A robot vacuum cleaner needs 100,000 silver surrounds a year for its two buttons and indicator; each fills an oval opening, 57.3 mm fore and aft and 28.3 mm across, in a 2 mm cover, keeps the buttons in and stands up to a leaning hand of 100 N. Measured from the opening's centre at the cover's outer surface, the button pair is an oval of 36.4 x 22.2 mm centred 8.5 mm to the rear, and a 5 mm light guide stands 18.5 mm to the front; the buttons' collars are 1.1 mm wider all round, the guide's is 6.8 mm across, and both collars have their upper faces 3.7 mm down. A flat circuit board lies 8.5 mm down, held by bosses of 4.4 mm diameter at 19.5 mm to either side, and the buttons travel 0.3 mm.

The surround has to be trapped between cover and board, since nothing else is there to hold it. I mould it in ABS, which takes the silver paint well. A flange of 61.8 x 32.8 mm and 1.4 mm thick lies under the cover, so the piece can't come out upward. It stays clear of the board's bosses.

Four legs of 2.6 mm diameter stand on the board and keep the flange up. If the whole 100 N lands here, their tips see about 100 / 19.5 = 5 MPa.

The flange's underside is 3.4 mm down, which leaves the collars 0.3 mm and still retains them. The button opening has 0.2 mm of room all round and widens downward, so the visible gap is the tightest. The top stands 0.2 mm proud, with a 0.25 mm chamfer.

CAD program (CadQuery, mm):

```python
"""Bezel. x runs to the right, y forward and z up; the opening's centre at the cover's outer surface is at (0, 93, 80)."""

import cadquery as cq

WALL = 2.0
DRAFT = 0.6
SIDES = (1, -1)  # right, left
OVAL_TOP = 80
BEZEL, BEZEL_Y = (57, 28), 93
BUTTONS = (36.4, 22.2)
BUTTONS_Y = 84.5
LIGHT_D, LIGHT_Y = 5, 111.5
KEYPAD_Z = OVAL_TOP - 10.1
BOARD_THICK = 1.6


def stadium(z, y, size, more=0.0):
    """An oval that runs fore and aft."""
    return cq.Workplane("XY", origin=(0, y, z)).slot2D(size[0] + 2 * more, size[1] + 2 * more, 90)


def both(*points):
    return [(s * x, y) for s in SIDES for x, y in points]


BEZEL_BOTTOM, KEY_TOP = OVAL_TOP - WALL - 1.4, OVAL_TOP + 0.2
DEPTH = KEY_TOP - BEZEL_BOTTOM

flange = stadium(BEZEL_BOTTOM, BEZEL_Y, BEZEL, 2.4).extrude(OVAL_TOP - WALL - BEZEL_BOTTOM)
rim = (
    stadium(OVAL_TOP - WALL, BEZEL_Y, BEZEL)
    .extrude(KEY_TOP - (OVAL_TOP - WALL))
    .faces(">Z")
    .edges()
    .chamfer(0.25)
)
# legs that stand on the board
legs = (
    cq.Workplane("XY", origin=(0, 0, BEZEL_BOTTOM))
    .pushPoints(both((14.6, 80), (14.6, 106)))
    .circle(2.6 / 2)
    .extrude(KEYPAD_Z + BOARD_THICK - BEZEL_BOTTOM, taper=DRAFT)
)
# the openings widen toward the bottom
buttons = stadium(KEY_TOP, BUTTONS_Y, BUTTONS, 0.2).extrude(-DEPTH, taper=-DRAFT)
light = (
    cq.Workplane("XY", origin=(0, LIGHT_Y, KEY_TOP))
    .circle((LIGHT_D + 0.2) / 2)
    .extrude(-DEPTH, taper=-DRAFT)
)

result = flange.union(rim).union(legs).cut(buttons).cut(light)
```
